Two a year. Each joins a robot's swinging arm to its upright hinge pin.

Origin: the pin's axis, at the arm's mid-height. The hinge plates leave a gap from 26.9 mm below to 27.1 mm above. The pin is 10 mm and runs in two flanged bronze bushes, 13 mm outside, 6 mm long, with 1.5 mm flanges. The arm is a tube 25.4 mm wide and 50.8 mm high with a 1.6 mm wall. It starts at 66 mm, held by M6 cross bolts at 78 and 104 mm.

A 10 mm thick crank lies underneath, flush with the tube's underside, with a 20 mm bore round the pin. Its M6 screws are at 22 and 38 mm. An M10 screw at 54 mm holds a stop that takes 430 N sideways, 46 mm down. The arm bends the joint with 20 N·m; the crank gives 37 N·m and a level 750 N near mid-height.

Bushes, crank and tube all need true faces to each other, so I mill one solid block from 6061-T6.

The hinge end is 50.2 mm high. With two bush flanges that makes 53.2 mm in a 54 mm gap, 0.8 mm of play. The bushes' middles are 44 mm apart, and the lower one is worst off with the arm against its stop: about 1,000 N from crank and stop, and 450 N across that from the 20 N·m, some 15 MPa on the bronze.

Underneath, the block is cut back 10 mm for the crank. A 19.8 mm spigot stays round the pin and enters the crank's 20 mm bore. It locates the crank and carries the lower bush. The threads beside it are M6, 14 mm deep, and M10, 19 mm deep for the stop.

The tongue is 50 mm long and 21.9 x 47.3 mm, about 0.16 mm clear of the tube on each side, with 1 mm chamfers to start it. It fills the tube, so the cross bolts can be tightened without crushing the thin wall. The block is tumbled to break its edges.

CAD program (build123d, mm):

```python
"""Arm root. A solid block with the hinge's bushes; its spigot locates the crank and its tongue fills the tube."""

from build123d import *

IN = 25.4
SIDES = (-1, 1)
CLEARANCE = {3: 3.4, 4: 4.5, 5: 5.5, 6: 6.6, 8: 9, 10: 11}
CORE = {2: 1.6, 4: 3.3, 5: 4.2, 6: 5, 8: 6.8, 10: 8.5}  # tap drills
TAP_LEAD = 4  # drilled depth beyond a blind thread
LEAD_IN = 0.4  # chamfer at the mouth of a seat and on what is pressed into it
BUSH_OD = 13
BUSH_FLANGE = 1.5
BAR_HOLES = (149, 225)
HINGE_X = 171
ARM_W = IN
ARM_H = 2 * IN
ARM_START = 66
HINGE_GAP, HINGE_PLAY = 54, 0.8
ROOT_TOP = HINGE_GAP - HINGE_PLAY - 2 * BUSH_FLANGE - ARM_H / 2
TONGUE_L, TONGUE_W, TONGUE_H, TONGUE_BOLTS, TONGUE_LEAD = 50, 21.9, 47.3, (12, 38), 1
CRANK_T = 10
SPIGOT_D = 19.8
CRANK_SCREWS = (22, 38)
CRANK_THREAD = 14
STRIKER_AT = BAR_HOLES[1] - HINGE_X  # from the pin to the stop that hangs under the crank
STRIKER_THREAD = 19
X = Vector(1, 0, 0)
Z = Vector(0, 0, 1)
UNDER = (Align.CENTER, Align.CENTER, Align.MAX)


def facing(point, normal, x_dir=None):
    """A place whose z axis points along the normal."""
    return Location(Plane(origin=point, z_dir=normal, x_dir=x_dir))


def tapped_hole(size, depth):
    """A blind thread with the drilled lead beyond it."""
    Hole(size / 2, depth)
    Hole(CORE[size] / 2, depth + TAP_LEAD)


def seat_hole(diameter, depth=None):
    """A bore with a lead-in at its mouth."""
    Hole(diameter / 2, depth)
    Cone(diameter / 2 - LEAD_IN, diameter / 2 + LEAD_IN, 2 * LEAD_IN, align=UNDER, mode=Mode.SUBTRACT)


ARM_BOLTS = [ARM_START + y for y in TONGUE_BOLTS]
ROOT_UNDER = CRANK_T - ARM_H / 2


def root_outline():
    with BuildSketch() as outline:
        Circle(TONGUE_W / 2)
        Rectangle(TONGUE_W, ARM_START + TONGUE_L, align=(Align.CENTER, Align.MIN))
        chamfer(outline.vertices().group_by(Axis.Y)[-1], TONGUE_LEAD)
    return outline.sketch


with BuildPart() as root:
    extrude(Plane.XY.offset(ROOT_TOP) * root_outline(), amount=ROOT_TOP + ARM_H / 2, dir=-Z)
    with Locations((0, ARM_START, ROOT_UNDER)):
        Box(ARM_W, 2 * ARM_START, CRANK_T, align=(Align.CENTER, Align.MAX, Align.MAX), mode=Mode.SUBTRACT)
    with Locations((0, 0, ROOT_UNDER)):
        Cylinder(SPIGOT_D / 2, CRANK_T, align=UNDER)
    with Locations(*[(0, ARM_START, side * ARM_H / 2) for side in SIDES]):
        Box(ARM_W, TONGUE_L, ARM_H - TONGUE_H, align=(Align.CENTER, Align.MIN, Align.CENTER), mode=Mode.SUBTRACT)
    chamfer(root.faces().sort_by(Axis.Y)[-1].edges().filter_by(Axis.X), TONGUE_LEAD)
    with Locations((0, 0, ROOT_TOP), facing((0, 0, -ARM_H / 2), -Z)):
        seat_hole(BUSH_OD)
    with Locations(*[facing((0, y, ROOT_UNDER), -Z) for y in CRANK_SCREWS]):
        tapped_hole(6, CRANK_THREAD)
    with Locations(facing((0, STRIKER_AT, ROOT_UNDER), -Z)):
        tapped_hole(10, STRIKER_THREAD)
    with Locations(*[facing((0, y, 0), X) for y in ARM_BOLTS]):
        Hole(CLEARANCE[6] / 2)

result = root.part
```
